Needed: the outer shell of the right side arm on a waist-worn walking aid, 120 a year. It hides the arm's tube and wires, sheds rain, and is what the therapist grips to slide the arm in or out when setting the width.

Heights are from the hip axis, depths outward from the liner's body side.

- The liner is 2 mm thick and 66 high, centred 72 up. It runs straight to 78 behind the axis, then turns 90 degrees round the back at a 60 mm radius.
- Its four screw bosses end at depth 4: at 54 behind, 95 up; 15 degrees round the bend, 51 up; and 78 degrees round, 51 and 93 up. M3 screws come from the body side.
- Inside, tube, hanger and screw tips reach depth 17.5. The 25 mm high tube, centred 72 up and between depths 3 and 13, leaves at the rear.
- In front stands the drive cover, 82 x 134 with 26 mm corners, leaning back 36 degrees from the arm, its middle 25 up its own length.
- At the narrowest setting the rear pack is 13 mm past the bend.

A shell that bends round the back and also flares up to the drive would need a costly mould with slides. Sintered PA12 takes the shape as drawn, and paint closes its surface.

The outside lies at depth 20 with a 1.6 mm wall, so the inside is at 18.4 and clears the screw tips at 17.5. The tail runs 12 mm past the bend, which leaves 1 mm to the pack at the narrowest setting.

Toward the drive the band sweeps up in a 10 mm blend and stops 0.3 mm short of the cover, so that the cover comes off without the shell. The shell doesn't come off without the cover: the liner's bosses at 78 degrees stand 1.5 mm in the way of its rear end wall, so it must first move back, and there its nose, which reaches round the cover's front, holds it. Take the cover off first.

Four 7.6 mm bosses reach down to the liner's bosses and hold M3 heat-set inserts. The screws therefore stay on the body side, out of sight.

For the hand there are four upright ribs at 75 to 90 degrees round the bend, each 3 mm wide and 40 long. There the push is in line with the sliding tube, so the arm doesn't jam.

CAD program (CadQuery, mm):

```python
"""Arm shell right."""

import cadquery as cq

FRAME_PITCH = 22  # the frame falls toward the front
DRIVE_LEAN = 14  # the top of each drive leans back
WALL, SKIN = 2, 1.6  # of sintered pieces that carry load, and of covers
SEAM = 0.3  # gap between sintered pieces
INSERT_D = 4
INSERT_HOLE = 6
BOSS_D = 7.6
NOSE_Z = 17
COVER_W = 82
COVER_Y = (-42, 92)
COVER_CORNER = 26
COVER_TOP = 57.5
COVER_L, COVER_MID = COVER_Y[1] - COVER_Y[0], sum(COVER_Y) / 2
HANGER_T = 4
HANGER_Z = NOSE_Z - HANGER_T
ARM_Y, ARM_H, ARM_T, ARM_EDGE = 72, 66, 20, 11
ARM_BEND_X, ARM_BEND_R, ARM_TAIL = -78, 60, 12  # where it turns round the back, its radius on the body's side, and the straight behind
ARM_NOSE_X, ARM_NOSE_R = 6, 50
ARM_BLEND, ARM_BLEND_IN = 10, 2  # the shell sweeps up to the drive cover, and ends blunt at the seam
ARM_SCREW = (-54, 95)
ARM_BEND_SCREWS = ((15, -21), (78, -21), (78, 21))  # degrees round the bend, height
GRIP_ANGLES, GRIP_RIB = (75, 80, 85, 90), (3, 40)  # the arm is slid by these ribs, in line with its guide
TUBE_H = 25
TUBE_FRONT = -30


def post(d, z0, z1):
    return cq.Workplane("XY", origin=(0, 0, z0)).circle(d / 2).extrude(z1 - z0).val()


def block(xs, ys, zs):
    size = [b - a for a, b in (xs, ys, zs)]
    return cq.Workplane("XY", origin=(xs[0], ys[0], zs[0])).box(*size, centered=False)


def about(middle, size):
    return middle - size / 2, middle + size / 2


def grip_rib(width, length):
    """Along y, rooted under z = 0."""
    return (
        cq.Workplane("XY", origin=(0, 0, -0.5))
        .slot2D(length, width, 90)
        .extrude(0.5 + 0.4 * width)
        .faces(">Z")
        .edges()
        .fillet(0.3 * width)
    )


def cover_block(inset, z, height):
    """The plan of the drive cover, inset, raised from z and turned to the drive."""
    return (
        cq.Workplane("XY", origin=(0, 0, z))
        .center(0, COVER_MID)
        .rect(COVER_W - 2 * inset, COVER_L - 2 * inset)
        .extrude(height)
        .edges("|Z")
        .fillet(COVER_CORNER - inset)
        .rotate((0, 0, 0), (0, 0, 1), FRAME_PITCH + DRIVE_LEAN)
    )


BEND_AXIS = cq.Vector(ARM_BEND_X, 0, -ARM_BEND_R), cq.Vector(ARM_BEND_X, -1, -ARM_BEND_R)


def round_bend(angle, y=0):
    """A place on the liner's body side, that far round the bend; z points outward."""
    return (
        cq.Location((ARM_BEND_X, y, -ARM_BEND_R))
        * cq.Location((0, 0, 0), (0, 1, 0), -angle)
        * cq.Location((0, 0, ARM_BEND_R))
    )


ARM_SCREWS = [cq.Location((*ARM_SCREW, 0)), *[round_bend(angle, ARM_Y + y) for angle, y in ARM_BEND_SCREWS]]


def arm_body(inset, low, high):
    """The band of the arm, inset from its skin, between two heights over the liner's body side."""
    bottom, top = about(ARM_Y, ARM_H - 2 * inset)
    nose = ARM_NOSE_X - 6 * inset
    low_r, high_r = ARM_EDGE + 2, ARM_NOSE_R - 5 * inset
    band = (
        cq.Workplane("XY", origin=(0, 0, low))
        .moveTo(ARM_BEND_X, bottom)
        .lineTo(nose - low_r, bottom)
        .tangentArcPoint((nose, bottom + low_r), relative=False)
        .lineTo(nose, top - high_r)
        .tangentArcPoint((nose - high_r, top), relative=False)
        .lineTo(ARM_BEND_X, top)
        .close()
        .extrude(high - low)
        .faces(">Z")
        .edges("not <X")
        .fillet(ARM_EDGE - inset)
    )
    section = band.faces("<X").wires().val()
    bend = cq.Solid.revolve(section, [], 90, *BEND_AXIS)
    tail = cq.Solid.extrudeLinear(section.rotate(*BEND_AXIS, 90), [], cq.Vector(0, 0, inset - ARM_TAIL))
    return band.union(bend).union(tail)


def make_arm_shell_right():
    room = arm_body(SKIN, 0, ARM_T - SKIN)
    for screw in ARM_SCREWS:
        room = room.cut(post(BOSS_D, 2 * WALL, ARM_T).moved(screw))

    tower = cover_block(ARM_BLEND_IN, WALL, 2 * ARM_T)

    def meets_tower(edge):
        middle = edge.positionAt(0.5)
        return (
            WALL + 0.1 < middle.z < ARM_T + 0.1
            and tower.val().distance(cq.Vertex.makeVertex(*middle.toTuple())) < 1e-3
        )

    shell = arm_body(0, WALL, ARM_T).union(tower).edges().filter(meets_tower).fillet(ARM_BLEND)

    rib = grip_rib(*GRIP_RIB).val()
    for angle in GRIP_ANGLES:
        shell = shell.union(rib.moved(round_bend(angle, ARM_Y) * cq.Location((0, 0, ARM_T))))

    shell = shell.cut(room).cut(cover_block(-SEAM, 0, COVER_TOP))
    shell = shell.cut(block((TUBE_FRONT, ARM_NOSE_X), (0, ARM_Y - 3), (0, COVER_TOP)))  # blunts the nose beside the cover
    hanger = block(about(-ARM_TAIL, 3 * WALL), about(0, TUBE_H + 2 * SEAM), (0, HANGER_Z + SEAM))
    shell = shell.cut(hanger.val().moved(round_bend(90, ARM_Y)))
    for screw in ARM_SCREWS:
        shell = shell.cut(post(INSERT_D, 2 * WALL, 2 * WALL + INSERT_HOLE).moved(screw))
    return shell


result = make_arm_shell_right()
```
